This cover finishes the top edge of a delivery robot's base, under the control tower in front and round the cargo deck behind. Datum: centre and upper face of the aluminium top plate that it lies on, +y to the rear.

- The plate is 560 x 790 mm; the robot's outline is 600 x 830 mm with 65 mm corners. The next cover down starts 31.5 mm below the datum.
- The deck, 510 x 490 mm, lies on the plate at y = 110. The tower's posts fill 390 x 190 mm at y = -270.
- M4 screws pass through at (±100, -389), (±100, -151), (±268.5, -80) and (±268.5, 300).
- An emergency stop needs a 22.3 mm keyed hole at (-50, 378), and a key switch 16.2 mm at (-100, 378). The plate is notched for both, from x = -116 to -26 and from y = 360 to its rear edge.
- A hex key must pass at (246, -350), (201, -376) and (-201, 376).

People lean on it. It may get warm. 50 a year; there is no money for an injection mould.

Fifty large, shallow covers a year suit vacuum forming: one simple tool, 3.2 mm ABS sheet, then trimming on a router and paint.

The shape is a tray upside down, 596 x 826 mm at its lower edge. Its walls have 3° of draft so that it leaves the tool. They end 31 mm below the plate's face, 0.5 mm above the next cover. An 8 mm chamfer with blended edges runs round the top, where people lean and where a sharp edge would thin the sheet.

The top lies flat on the plate, which carries the load. Only over the plate's notch does the sheet itself carry the push on the stop button, to the notch's edges 18 and 24 mm from the button's middle. Two openings are cut out: 512 x 492 mm round the deck, 1 mm of gap each side, and 420 x 198 mm for the tower's posts.

ABS grows more with warmth than the aluminium below, so the M4 screws get 5 mm holes. Stop button, key switch and hex key have their own holes, cut in the same trimming.

The model, in build123d:

```python
"""Rim. Here z counts from the floor: the plate's upper face, the brief's datum, is at z = 274."""

import math
from functools import cache
from build123d import *

WIDTH, CORNER = 600, 65
LENGTH = 830
FRONT = -LENGTH / 2
WALL, DRAFT = 3, 3  # vacuum-formed covers
COVER_HOLE = 5  # for M4 in a cover, which grows more with warmth than the frame does
PLAY = 0.2  # on the diameter of the key switch's hole
RIM_Z = 243
DECK_Z = 277
BAND_INSET = 2
RIM_CHAMFER, RIM_BLEND = 8, 6
TOWER_DEPTH = 290
TOWER_Y = FRONT + TOWER_DEPTH / 2
BELT_INSET = 13
BUTTON_D = (22, 16)
DECK = (510, 490)
DECK_Y = 110
DECK_R = 12
RAIL_X = 268.5
RAIL_Y = 293
RAIL_PITCH = 380
PROFILE = 30
POST_X = 180
POST_PITCH = 160
BLOCK = (30, 20)
BELT_BLOCK_X = 100
REAR_STOP_AT = (-50, 378)
RELEASE_AT = (-100, 378)
STOP_HOLE, STOP_KEY, STOP_KEY_AT = 22.3, 3.4, (0, -11.3)  # 22 mm panel hole to IEC 60947-5-1, with its notch against turning
LIDAR_AT = (216, -350)
LIDAR_PCD = 60
KEY_HOLE = 5
SIDES = (1, -1)
ACROSS = Rot(0, 0, 90)


def sin(angle):
    return math.sin(math.radians(angle))


def cos(angle):
    return math.cos(math.radians(angle))


def tan(angle):
    return math.tan(math.radians(angle))


def grid(pitch, about=(0, 0)):
    """The corners of a hole pattern."""
    return [(about[0] + i * pitch[0] / 2, about[1] + j * pitch[1] / 2) for i in SIDES[:1 + bool(pitch[0])] for j in SIDES[:1 + bool(pitch[1])]]


RAIL_PLACES = [Pos(s * RAIL_X, DECK_Y) * ACROSS for s in SIDES] + [Pos(0, RAIL_Y)]
RAIL_SCREWS = [tuple((place * Pos(at)).position)[:2] for place in RAIL_PLACES for at in grid((RAIL_PITCH, 0))]
BELT_BLOCKS = grid((2 * BELT_BLOCK_X, TOWER_DEPTH - 2 * (BELT_INSET + WALL) - BLOCK[1]), (0, TOWER_Y))
LIDAR_SCREWS = [(LIDAR_AT[0] + LIDAR_PCD / 2 * cos(a), LIDAR_AT[1] + LIDAR_PCD / 2 * sin(a)) for a in (0, 120, 240)]
LIDAR_KEYS = [(s * x, s * y) for s in SIDES for x, y in LIDAR_SCREWS]


def outline(inset, length=LENGTH, mode=Mode.ADD):
    return RectangleRounded(WIDTH - 2 * inset, length - 2 * inset, CORNER - inset, mode=mode)


@cache
def rim_body(skin=0, more=0):
    with BuildPart() as body:
        with BuildSketch(Plane.XY.offset(RIM_Z - more)):
            outline(BAND_INSET + skin / cos(DRAFT) - more * tan(DRAFT))
        extrude(amount=DECK_Z - RIM_Z + more - skin, taper=DRAFT)
        chamfer(body.edges().group_by(Axis.Z)[-1], RIM_CHAMFER - skin * (2 - math.sqrt(2)))
        fillet([e for e in body.edges() if e.bounding_box().min.Z > (RIM_Z + DECK_Z) / 2 and e.bounding_box().size.Z < 0.1], RIM_BLEND - skin)
    return body.part


def rim_openings():  # under the tower and round the cargo deck
    with BuildSketch() as openings:
        with Locations((0, TOWER_Y)):
            RectangleRounded(2 * POST_X + 2 * PROFILE, POST_PITCH + PROFILE + 8, 8)
        with Locations((0, DECK_Y)):
            RectangleRounded(DECK[0] + 2, DECK[1] + 2, DECK_R + 1)
    return openings.sketch


RIM_PANEL_HOLES = [(REAR_STOP_AT, STOP_HOLE), (RELEASE_AT, BUTTON_D[1] + PLAY)]


def rim_holes():
    """For screws, for a key to the lidars' screws, and the rear stop button's notch."""
    openings = rim_openings().faces()
    keys = [at for at in LIDAR_KEYS if not any(face.is_inside(at) for face in openings)]
    return [(at, COVER_HOLE) for at in BELT_BLOCKS + RAIL_SCREWS[:4]] + [(at, KEY_HOLE) for at in keys] + [((Pos(REAR_STOP_AT) * ACROSS * Pos(STOP_KEY_AT)).position, STOP_KEY)]


with BuildPart() as rim:
    add(rim_body())
    add(rim_body(WALL, 1), mode=Mode.SUBTRACT)
    with BuildSketch(Plane.XY.offset(DECK_Z)):
        add(rim_openings())
        for at, d in rim_holes() + RIM_PANEL_HOLES:
            with Locations(at):
                Circle(d / 2)
    extrude(amount=-2 * WALL, mode=Mode.SUBTRACT)

result = rim.part
```
